A pushrod's ball must stay in a brittle plastic piston when the pedal is pulled up. Two equal halves keep it there; this is one of them, 600,000 a year.

Zero is the ball's centre, plus toward the pedal. Ball 10.5 mm, rod 7.5 mm, tilting 3.5 degrees each way. The piston's socket is 14.2 mm across at its mouth at +7 mm, narrowing to 13.9 mm at its floor at -8 mm. A 10 mm anvil in its middle carries the ball's push. Two opposite windows in its wall, 3.8 mm wide, reach from +1.1 to +3.9 mm. A circlip with an opening of about 17 mm lies at +11 mm, in a bore of 19.25 mm.

A pull of 980 N must go to the circlip; the piston may only keep the halves from spreading. The halves must also draw the piston along. Brake fluid traces, 120 °C.

The ball is larger than the rod, so the keeper is split and closes behind it. Each half is moulded in PA6-GF30, drawn square to its flat face, so no slides are needed.

A spherical seat holds the ball. Above it the mouth starts at 8.2 mm and widens by 4.5 degrees a side, which clears the tilting rod. The collar, 18.8 mm across and 3.5 mm thick, bears directly on the circlip, so the piston only has to keep the halves from spreading. The skirt passes round the anvil and stops 0.5 mm above the socket's floor.

The piston can't flex, so the shell does. An arm 9.1 mm long and 1.1 mm thick carries a barb that snaps into the window. The barb's face is flat and 2.4 mm wide, so its corners must come in by 0.63 mm to pass the round socket. That strains the arm by 1.5 × 1.1 × 0.63 / 9.1² = 1.3%, under half of the 3% or so at which dry PA6-GF30 breaks. The body has about 0.13 mm of play a side, so that swelling doesn't burst the piston.

The part in OpenSCAD (millimetres):

```openscad
// Socket shell. Half of the ball's keeper, about the ball's centre. Its collar takes a pull to the circlip; a barbed arm draws the piston along.

$fn = 96;

DRAFT = 0.6;
SLOPE = tan(DRAFT);
STOP_Z = 45.5;
BALL_D = 10.5;
BALL_Z = 34.5;
SWING = 3.5;
SHELL_COLLAR_D = 18.8;
SHELL_COLLAR_T = 3.5;
SHELL_D = 14.2;
SHELL_PLAY = 0.12;
SKIRT_L = 7.5;
ARM_W = 2.4;
ARM_T = 1.1;
ARM_SLIT = 0.8;
ARM_ROOT = -5.5;
CATCH_Z = 3.6;
BARB_H = 0.5;
BARB_RAMP = 2;
ROD_D = 7.5;

top = STOP_Z - BALL_Z;
r = SHELL_D / 2 - SHELL_PLAY;
ball = BALL_D / 2;
neck = top - SHELL_COLLAR_T;
mouth = ROD_D / 2 + 0.1;
back = r - 0.2;
neck_fillet = 0.5;
eps = 0.01;

module outline() {
    // rounds only the inner corner under the collar
    offset(r = -neck_fillet) offset(delta = neck_fillet)
        polygon([[0, top], [SHELL_COLLAR_D / 2, top], [SHELL_COLLAR_D / 2, neck], [r, neck],
                 [r - (neck + SKIRT_L) * SLOPE, 1 - SKIRT_L], [r - 0.6, -SKIRT_L], [0, -SKIRT_L]]);
}

module bore() {
    polygon([[-1, top + eps], [mouth + (top + eps) * tan(SWING + 1), top + eps], [mouth, 0],
             [ball + 0.1, 0], [ball + 0.1, -SKIRT_L - eps], [-1, -SKIRT_L - eps]]);
    circle(r = ball);
}

module shell() {
    rotate_extrude(angle = 180)
        difference() {
            outline();
            bore();
        }
}

module window() {
    width = ARM_W + 2 * ARM_SLIT;
    translate([0, SHELL_D, 0])
        rotate([90, 0, 0])
            linear_extrude(height = SHELL_D)
                offset(r = ARM_SLIT) offset(delta = -ARM_SLIT)
                    translate([-width / 2, ARM_ROOT])
                        square([width, CATCH_Z + ARM_SLIT - ARM_ROOT]);
}

module arm() {
    // the root sinks into the skirt by eps
    rotate([90, 0, 90])
        linear_extrude(height = ARM_W, center = true)
            polygon([[back - ARM_T, ARM_ROOT - eps], [back, ARM_ROOT - eps], [back, CATCH_Z - BARB_RAMP],
                     [SHELL_D / 2 + BARB_H, CATCH_Z - 0.4], [SHELL_D / 2 + BARB_H, CATCH_Z],
                     [back - ARM_T, CATCH_Z]]);
}

union() {
    difference() {
        shell();
        window();
    }
    arm();
}
```
